- The backbone of a humanoid's torso: it ties waist, arms, neck and chest together.
- Datum: the waist roll axis and plane F, the face of that drive's flange. The plate lies behind F. Flange: 16 mm pilot, six M5 on a 38 mm circle.
- Shoulder mounts sit on F at both sides, four M4 each, centred near x ±88, z 184 and tilted 25°.
- Neck mount, also on F: M4 at x ±13, z 255.
- Four chest posts end 12 mm in front of F, at x ±55, z 72 and x ±42, z 203. M4 threads.
- A battery 96 mm wide, from z 60 to 180, slides through from behind. It is held by four M4 at x ±55, z 95 and 150.
- A hoist fin bolts on behind: M5 at z 222 and 238.
- A 30 mm fan sits behind, centred at x 0, z 198, and draws the chest's air out through the plate: M3 at x -12, z 186 and x 12, z 210.
- A contactor sits 12 mm in front of F: M3 at x ±26, z 198.
- The back cover is held by four M3 at x ±34, z 40 and x ±60, z 205.
- Seven cables to the pelvis and legs, up to 9 mm thick, pass through side by side under the battery, at z 46.
- Peak moment from the waist: 82 N m.
- 100 a year.

The battery has to pass through the middle of the load path, so the strips beside it decide the design. I mill the plate from 7075-T6, flat back first.

The plate is 8 mm thick behind F, which gives all the mounts one common face. The battery window is 97 × 121 mm, 0.5 mm clear all round. Beside it, ribs rise 12 mm in front of F, so the section there is 20 mm deep. They also reach the chest posts, which need that height anyway.

Where the lower post screws cross the ribs, 9 mm of width is left, or 9 × 20² / 6 = 600 mm³ on each side. Half of 82 N m makes 68 MPa there. The plate just above the waist flange, 93 mm wide and 8 mm thick, sees more: 82,000 / 990 mm³ = 83 MPa.

The outline spreads to the shoulder mounts and narrows to the neck. The waist flange's pilot fits a 16 mm bore, and its screw heads are sunk 3 mm.

The model, in CadQuery:

```python
"""Spine plate. From the waist roll flange to the shoulders and the neck, with a window for the battery.

The origin lies on the waist roll axis, 42 mm in front of F; y points back and z up.
"""

import math
import cadquery as cq

WAIST_ROLL_Z = 1127
SHOULDER_X, SHOULDER_Z, SHOULDER_TILT = 183, 1355, 25
PITCH = {3: 0.5, 4: 0.7}
CLEARANCE = {4: 4.5, 5: 5.5}


def both_sides(*half):
    """Corners or circles of the +x half, then their mirror images."""
    return (*half, *((-c[0], *c[1:]) for c in reversed(half) if c[0]))


HIP_PILOT = 16
HIP_OUT = (6, 5, 38)  # count, thread, circle
HEAD_BORE, HEAD_SINK = 9, 3
WAIST_FACE = 42
SHOULDER_REACH = 56  # from the pitch drive's flange to the roll axis
SPINE_BACK = WAIST_FACE + 8
SPINE_FRONT = ((24, -30, 18), (48, 30, 40), (62, 62, 10), (62, 140, 20), (109, 168, 6), (92, 208, 6), (50, 216, 20), (22, 263, 4))
RIB_Y, SPINE_RIB = 30, ((39, 34, 3), (62, 34), (62, 186, 10), (50, 210, 6), (21, 210, 4), (21, 170), (39, 170))  # carries the arms' moment past the battery
POSTS = both_sides((55, 72), (42, 203))
SHOULDER_MOUNT_BOLTS = [(y, z) for y in (-14, 14) for z in (42, 55)]  # in the pitch drive's frame
NECK_MOUNT_BOLTS = [(x, 255) for x in (-13, 13)]
FIN_BOLTS = [(0, z) for z in (222, 238)]
BATTERY_W = 48
BATTERY_Z = (60, 180)
BATTERY_BOLTS = both_sides((55, 95), (55, 150))
CONTACTOR_BOLTS = [(x, 198) for x in (-26, 26)]
FAN_AT, FAN_SIZE = (0, 198), 30
BACK_WAY = ((-19, 46, 8.5), (19, 46, 8.5))
FAN_BOLTS = [(x, FAN_AT[1] + x) for x in (-12, 12)]
BACK_BOLTS = both_sides((34, 40), (60, 205))


def outline(path, corners):
    """A polygon of corners (x, y) or (x, y, radius)."""
    points = [cq.Vector(c[0], c[1]) for c in corners]
    for k, (p, corner) in enumerate(zip(points, corners)):
        turn = (p,)
        if len(corner) == 3:
            a = (points[k - 1] - p).normalized()
            b = (points[(k + 1) % len(points)] - p).normalized()
            half, r = math.acos(a.dot(b)) / 2, corner[2]
            reach = r / math.tan(half)
            turn = (p + a * reach, p + (a + b).normalized() * (r / math.sin(half) - r), p + b * reach)
        start = turn[0]
        path = path.lineTo(start.x, start.y) if k else path.moveTo(start.x, start.y)
        if len(turn) == 3:
            path = path.threePointArc((turn[1].x, turn[1].y), (turn[2].x, turn[2].y))
    return path.close()


def tapped_holes(plane, points, d, length):
    """Blind threads with the tap drill's run-out."""
    depth = length + 2 * PITCH[d]
    thread = cq.Workplane(plane).pushPoints(points).circle(d / 2).extrude(depth)
    drill = cq.Workplane(plane).pushPoints(points).circle((d - PITCH[d]) / 2).extrude(depth + 2 * PITCH[d])
    return thread.union(drill)


def back():
    """The plate's back face; extrusions run forward from it."""
    return cq.Workplane("XZ", origin=(0, SPINE_BACK, 0))


thickness = SPINE_BACK - WAIST_FACE
front = both_sides(*SPINE_FRONT)

# plate and ribs
rib = outline(cq.Workplane("XZ", origin=(0, WAIST_FACE, 0)), SPINE_RIB).extrude(WAIST_FACE - RIB_Y)
plate = (
    outline(back(), front)
    .extrude(thickness)
    .union(rib)
    .union(rib.mirror("YZ"))
    .intersect(outline(back(), front).extrude(SPINE_BACK))
)

# battery window, cable way and fan opening
window = (
    back()
    .moveTo(0, sum(BATTERY_Z) / 2)
    .rect(2 * BATTERY_W + 1, BATTERY_Z[1] - BATTERY_Z[0] + 1)
    .extrude(SPINE_BACK)
    .edges("|Y")
    .fillet(8.5)
)
(x0, way_z, way_r), (x1, _, _) = BACK_WAY
plate = (
    plate.cut(window)
    .cut(back().moveTo((x0 + x1) / 2, way_z).slot2D(x1 - x0 + 2 * way_r, 2 * way_r).extrude(SPINE_BACK))
    .cut(back().moveTo(*FAN_AT).circle((FAN_SIZE - 4) / 2).extrude(SPINE_BACK))
)

# waist roll flange: the bore for the output's pilot, and the counterbored screw holes
count, thread, pcd = HIP_OUT
plate = (
    plate.cut(back().circle(HIP_PILOT / 2).extrude(thickness))
    .cut(back().polarArray(pcd / 2, 0, 360, count).circle(CLEARANCE[thread] / 2).extrude(thickness))
    .cut(back().polarArray(pcd / 2, 0, 360, count).circle(HEAD_BORE / 2).extrude(HEAD_SINK))
)

# clearance holes
c, s = math.cos(math.radians(SHOULDER_TILT)), math.sin(math.radians(SHOULDER_TILT))
shoulder_mounts = both_sides(
    *(
        (
            SHOULDER_X - (SHOULDER_REACH + z) * c + y * s,
            SHOULDER_Z - WAIST_ROLL_Z - (SHOULDER_REACH + z) * s - y * c,
        )
        for y, z in SHOULDER_MOUNT_BOLTS
    )
)
plate = (
    plate.cut(back().pushPoints(shoulder_mounts).circle(CLEARANCE[4] / 2).extrude(thickness))
    .cut(back().pushPoints(POSTS).circle(CLEARANCE[4] / 2).extrude(SPINE_BACK - RIB_Y))
    .cut(back().pushPoints(NECK_MOUNT_BOLTS).circle(CLEARANCE[4] / 2).extrude(thickness))
    .cut(back().pushPoints(FIN_BOLTS).circle(CLEARANCE[5] / 2).extrude(thickness))
)

# tapped holes
back_face = cq.Plane(origin=(0, SPINE_BACK, 0), xDir=(1, 0, 0), normal=(0, -1, 0))
rib_face = cq.Plane(origin=(0, RIB_Y, 0), xDir=(-1, 0, 0), normal=(0, 1, 0))
plate = (
    plate.cut(tapped_holes(back_face, BATTERY_BOLTS, 4, 8))
    .cut(tapped_holes(rib_face, CONTACTOR_BOLTS, 3, 5))
    .cut(back().pushPoints(FAN_BOLTS).circle(3 / 2).extrude(thickness))
    .cut(back().pushPoints(BACK_BOLTS).circle(3 / 2).extrude(thickness))
)

result = plate
```
